Dirty air enters a robot vacuum's removable bin from below. The joint between bin and chassis must stay tight each time the bin is put back.

- Seat: a flat ledge on the chassis round a suction tube of 38 × 19 mm. The ledge is 38.4 × 19.4 mm inside and 46.4 × 27.4 mm outside, with corner radii of 4.2 and 8.2 mm.
- The bin's flat bottom comes to rest 2.7 mm above the ledge; its opening is 35 × 16 mm. Along the front the bottom's edge is rounded with a radius of 2.7 mm: the flat ends 1.7 mm short of the ledge's outer edge, where the gap has grown to 3.3 mm.
- Up to 1,500 Pa of suction.
- The bin is held down only by a light lid: the joint may push it up with 3 N at most.
- The bin lifts straight off, perhaps daily.
- One per cleaner, 50,000 a year.

With 3 N allowed, rubber would be too stiff; soft foam follows the bin's bottom with little force. The ring is cut from 4 mm sheet and squeezed to 2.7 mm, by a third, which also takes up the moulding tolerances of bin and ledge. Under the bin's rounded front edge the squeeze falls to 0.7 mm at the ring's outer edge; the foam still touches over its full width there, 2.3 mm of it under the flat.

It covers the whole ledge, 4 mm wide all round. That is an area of about 480 mm², and at 5 kPa, usual for soft foam squeezed by a third, it pushes with 2.4 N. The inside is 38.4 × 19.4 mm, so the foam clears the tube by 0.2 mm and never hangs into the air stream. A plain flat ring needs only a steel-rule die, and as the bin comes down square on it, nothing drags the foam sideways. The ring is glued to the ledge, so that it stays there when the bin is lifted off.

The model, in OpenSCAD:

```openscad
// Inlet gasket.

$fn = 96;

WALL = 2;
MOUTH_L = 15;
THROAT_W = 34;
SEAL_W = 4;
GASKET_T = 4;

module oblong(width, length, r) {
    offset(r = r)
        square([width - 2 * r, length - 2 * r], center = true);
}

module nozzle_tube(grow = 0, width = THROAT_W) {
    oblong(width + 2 * grow, MOUTH_L + 2 * grow, 2 + grow);
}

module gasket() {
    linear_extrude(GASKET_T)
        difference() {
            nozzle_tube(WALL + 0.2 + SEAL_W);
            nozzle_tube(WALL + 0.2);
        }
}

gasket();
```
